This is the housing of the hand valve that sends oil to close or open a pipe welder's carriage. A separate seated valve holds the pressure afterwards.

Zero is midway between ports P and T on the flat mounting face below. The 5 mm ports are P 10.4 mm left, T 10.4 mm right, A 8.8 mm to the rear, B 8.7 mm to the front. Each is sealed by a 9 x 1.8 mm O-ring, seated in this housing. M5 bolts pass at ±15.5 / 21.5 mm rear and ±16.25 / 19 mm front.

The hardened steel spool lies front to rear, 22 mm up. Two 11.98 mm lands cover 3.4 to 10.75 mm either side of zero, and it moves 3.5 mm each way. Centred, P is shut while A and B drain to T.

A cover closes each end, at 36 mm front and 38 mm rear, with four M4 screws on a 33 mm square and an O-ring of 35 mm mean diameter. The rear one has a 16 mm pilot, 3 mm long.

Oil: 90 bar, 3.4 L/min, to 60 °C. Make 1,200 yearly.

Leakage depends on the 0.02 mm between spool and bore, so the body is cast iron, which grows with heat much like the steel spool. Aluminium would widen the gap by 0.006 mm at 60 °C and about double the leakage. The block, 46 x 74 x 44 mm, is milled from continuously cast bar, and its 12 mm bore is honed last.

P, A and B each open into a 15 mm chamber, 5.2 mm wide, right round the spool. Pressure then acts from all sides and doesn't press the spool against the wall. In the centre the lands shut P off from A and B with at least 2.7 mm of overlap. At full stroke 0.7 mm or more is open: 26 mm², or 2.1 m/s.

A and B are drilled straight up into their chambers. P passes beside its chamber, so a 4.5 mm cross hole joins them, plugged at the side.

Both ends of the bore drain through slots and long holes to T. These lie inside the covers' O-rings. The rear end has a 16 mm seat that centres the cover's pilot on the bore.

The model, in CadQuery:

```python
"""Valve body. NG6 valve face. P, A and B open into chambers round the spool; both ends of the bore drain to T."""

import math
import cadquery as cq

BOTH = (-1, 1)
M4 = (4, 0.7)
M8F = (8, 1)
M5_HOLE = 5.5
POINT = 0.3  # length of a 118 degree drill's point, in diameters
STACK_W = 46
NG6 = {"P": (-10.4, 0), "T": (10.4, 0), "A": (0, 8.8), "B": (0, -8.7)}
NG6_SCREWS = [(15.5, 21.5), (16.25, -19), (-16.25, -19), (-15.5, 21.5)]
PORT_D = 5
RING_SEAT = 12.4
RING_DEPTH = 1.35
VALVE_H, VALVE_FRONT, VALVE_REAR = 44, -36, 38
SPOOL_D = 12
CHAMBER_D = 15
CHAMBER_W = 5.2
DRAIN_WAY = (8, -9)
DRAIN_SLOT_W = 6
DRAIN_SLOT_H = 4
CAP_SQUARE = 33
BRACKET_PILOT_D = 16
BRACKET_PILOT_H = 3
CAP_SCREWS = [(a * CAP_SQUARE / 2, b * CAP_SQUARE / 2) for a in BOTH for b in BOTH]
OIL_WAY = 4.5


def drill(place, d, depth):
    """A blind hole that ends in the drill's point."""
    tool = (
        cq.Workplane("XZ")
        .polyline([(0, 0), (d / 2, 0), (d / 2, depth), (0, depth + POINT * d)])
        .close()
        .revolve(360, (0, 0, 0), (0, 1, 0))
        .val()
    )
    return place.eachpoint(lambda loc: tool.moved(loc), True)


def lead_in(place, d):
    tool = cq.Solid.makeCone(d / 2 + 0.4, d / 2 - 0.4, 0.8)
    return place.eachpoint(lambda loc: tool.moved(loc), True)


def core(thread):
    """The diameter of the tapping drill."""
    return round(thread[0] - thread[1], 1)


# workplanes on the faces, with their normals into the body
bottom = cq.Workplane("XY")
side = cq.Workplane("YZ", origin=(-STACK_W / 2, 0, VALVE_H / 2))
front = cq.Workplane(cq.Plane((0, VALVE_FRONT, VALVE_H / 2), (-1, 0, 0), (0, 1, 0)))
rear = cq.Workplane("XZ", origin=(0, VALVE_REAR, VALVE_H / 2))

body = (
    cq.Workplane("XY")
    .box(STACK_W, VALVE_REAR - VALVE_FRONT, VALVE_H, centered=(True, False, False))
    .translate((0, VALVE_FRONT, 0))
    .faces(">Z")
    .edges()
    .chamfer(1)
)

# valve bolts
body = body.cut(bottom.pushPoints(NG6_SCREWS).circle(M5_HOLE / 2).extrude(VALVE_H + 0.5))

# O-ring seats
body = body.cut(bottom.pushPoints(list(NG6.values())).circle(RING_SEAT / 2).extrude(RING_DEPTH))

# ports
for ports, past in (("P", 3), ("T", DRAIN_WAY[1] + 1), ("AB", 0)):
    mouths = bottom.pushPoints([NG6[port] for port in ports])
    body = body.cut(drill(mouths, PORT_D, VALVE_H / 2 + past))

# plug thread, and the way from P to the bore
body = body.cut(drill(side, core(M8F), 9.5 + 1.5))
body = body.cut(side.circle(M8F[0] / 2).extrude(9.5))
body = body.cut(drill(side, OIL_WAY, STACK_W / 2))

# spool bore
body = body.cut(rear.circle(SPOOL_D / 2).extrude(VALVE_REAR - VALVE_FRONT + 1))
body = body.cut(lead_in(front, SPOOL_D))

# seat of the rear cover's pilot
body = body.cut(rear.circle(BRACKET_PILOT_D / 2).extrude(BRACKET_PILOT_H + 0.5))
body = body.cut(lead_in(rear, BRACKET_PILOT_D))

# chambers round the spool
for port in "PAB":
    chamber = (
        cq.Workplane("XZ", origin=(0, NG6[port][1], VALVE_H / 2))
        .circle(CHAMBER_D / 2)
        .extrude(CHAMBER_W / 2, both=True)
    )
    body = body.cut(chamber)

# end screws, drain way and drain slots; x runs the other way on the front
for end, x, y, d, slot_depth in (
    (front, -DRAIN_WAY[0], VALVE_FRONT, 4.5, DRAIN_SLOT_H),
    (rear, DRAIN_WAY[0], VALVE_REAR, 5.5, DRAIN_SLOT_H + BRACKET_PILOT_H),
):
    screws = end.pushPoints(CAP_SCREWS)
    body = body.cut(drill(screws, core(M4), 7.5 + 2.5 * M4[1]))
    body = body.cut(screws.circle(M4[0] / 2).extrude(7.5))

    z = DRAIN_WAY[1]
    body = body.cut(drill(end.pushPoints([(x, z)]), d, abs(y) + 4))
    slot = (
        end.pushPoints([(x / 2, z / 2)])
        .slot2D(math.hypot(x, z) + DRAIN_SLOT_W, DRAIN_SLOT_W, math.degrees(math.atan2(z, x)))
        .extrude(slot_depth)
    )
    body = body.cut(slot)

result = body
```
